- Ties a round drum to the steel cross that carries a tower's wheel arms. Datum: the drum's axis and the top of the cross.
- Drum bore: 311.9 mm. Its wall has an arched opening centred on 225°, whose top is 4.4 mm above the datum; keep that area free.
- The cross has four arms, 68 mm wide, at 0, 90, 180 and 270°. On each, two M6 screws come up 120 mm out and 22 mm to either side, and end 7.9 mm above the datum.
- Upright ribs, 12.7 mm thick, stand on the same four lines from 128 mm outward.
- Long screws with 8.5 mm heads are driven from below at radius 150.2 mm, at 45, 135, 225 and 315°.
- A catch housing, 172 x 28.6 x 19 mm, must pass up through the middle.
- Load: 240 N down, and a tipping moment of 40 N m.
- 200 a year are needed.

This is a flat ring with much cut out of it, so it is laser-cut from 3.04 mm 5052, the drum's own alloy, and stitch-welded in. The outside is 311.5 mm, a gap of 0.2 mm all round for the weld.

The weight presses the ring onto the cross. Tipping pulls hardest on the screws: 40 N m across opposite arms, 240 mm apart, is 167 N, shared by two screws. Eight 8.7 mm holes take self-clinching M6 nuts, since nobody can hold a loose nut in there.

The bore is 184 mm, because the catch housing measures 174 mm across its corners. Slots of 13.9 mm clear the ribs, and 14 mm notches let the driver through. Towards 225° I remove the whole quadrant beyond the cross's arms, which frees the arch and the fourth driver's way in one cut.

The part in CadQuery (millimetres):

```python
"""Drum flange."""

import cadquery as cq

ARMS = (0, 90, 180, 270)
ARM_W = 68
RIB_T = 12.7
RIB_ROOT = 128
ARM_SCREWS = [(120, -22), (120, 22)]
DRUM_R = 159
DRUM_T = 3.04
SLOT_PLAY = 0.6  # round each rib where it passes through the ring
FLANGE_BORE, DRIVER_D, WELD_GAP = 184, 14, 0.2
DRUM_BORE = 2 * (DRUM_R - DRUM_T)
SPACERS = (45, 135, 225, 315)
SEAT_SCREW_R = 150.2
CLINCH = {3: (4.2, 6.3, 1.5), 4: (5.4, 7.9, 2), 6: (8.7, 11, 4)}  # self-clinching nuts: hole, across, height

CROSS_SCREWS = [
    (cq.Location((0, 0, 0), (0, 0, 1), a) * cq.Location((x, y, 0))).toTuple()[0][:2]
    for a in ARMS
    for x, y in ARM_SCREWS
]

RIB_SLOT_L = DRUM_R - RIB_ROOT

flange = (
    cq.Workplane("XY")
    .circle(DRUM_BORE / 2 - WELD_GAP)
    .circle(FLANGE_BORE / 2)
    .extrude(DRUM_T)
    # leaves the arch free
    .moveTo(-ARM_W / 2 - DRUM_R, -ARM_W / 2 - DRUM_R)
    .rect(DRUM_R, DRUM_R, centered=False)
    .cutBlind(DRUM_T)
    # passes the seat screws and their driver
    .polarArray(SEAT_SCREW_R + DRIVER_D / 2, SPACERS[0], 360, len(SPACERS))
    .slot2D(2 * DRIVER_D, DRIVER_D)
    .cutBlind(DRUM_T)
    # rib slots
    .polarArray(RIB_ROOT - SLOT_PLAY + RIB_SLOT_L / 2, ARMS[0], 360, len(ARMS))
    .rect(RIB_SLOT_L, RIB_T + 2 * SLOT_PLAY)
    .cutBlind(DRUM_T)
    .pushPoints(CROSS_SCREWS)
    .circle(CLINCH[6][0] / 2)
    .cutBlind(DRUM_T)
)

result = flange
```
